A belt-drawn frame slides 640 mm along a boom, and a stop piece under its bridge must meet a rubber buffer at each end. The bridge's flat underside is the height datum and the boom's centre line the side datum. Two M5 screws come down through the bridge on that line, 15 mm apart along the travel, and project 10.4 mm. The buffers are 20 mm across, centred 20.5 below the bridge, with their faces 670 mm apart. The boom's top lies 32 below, and a belt clamp stands 10.5 to the left of the line. The drive can push 440 N into a buffer. Volume is 40 a year.

The block meets one buffer at a time, and hangs from the bridge as a short stub that the push bends. At its root, 20 mm wide and 30 mm along the travel, 440 N × 20.5 mm gives only about 3 MPa. It needs no shaping, so it is sawn from 6061 flat bar, drilled, tapped and anodised.

Its length along the travel is 30 mm, since 670 − 640 = 30. It is 20 mm wide, the buffer's diameter, which leaves 0.5 mm to the belt clamp. It hangs 29 mm down: that covers all but the lowest 1.5 mm of the buffer and stays 3 mm above the boom.

Two M5 threads, 13 mm deep, take the screws. A push of 440 N, 20.5 mm below the bridge, tips the block with 9 N m. It turns about its edge, 22.5 mm from the far screw, which sees at most 400 N, little for an M5.

CAD program (FreeCAD, mm):

```python
"""Stripper dog. Origin: the middle of its top."""

import FreeCAD as App
import Part
from FreeCAD import Vector

Z = Vector(0, 0, 1)
PITCH = {3: 0.5, 4: 0.7, 5: 0.8, 6: 1.0, 8: 1.25}
TAP_DRILL = {3: 2.5, 4: 3.3, 5: 4.2, 6: 5.0, 8: 6.8}
STRIP_DOG = (20, 30, 29)
STRIP_DOG_SCREWS = (-7.5, 7.5)


def drilled(shape, places, d, depth):
    return shape.cut([Part.makeCylinder(d / 2, depth, p, -Z) for p in places])


def blind_thread(shape, places, size, depth):
    shape = drilled(shape, places, size, depth)
    return drilled(shape, places, TAP_DRILL[size], depth + 3 * PITCH[size])


length, width, height = STRIP_DOG
p = Part.makeBox(length, width, height, Vector(-length / 2, -width / 2, -height))
p = blind_thread(p, [Vector(0, y, 0) for y in STRIP_DOG_SCREWS], 5, 13)

result = p
Part.show(result)
```
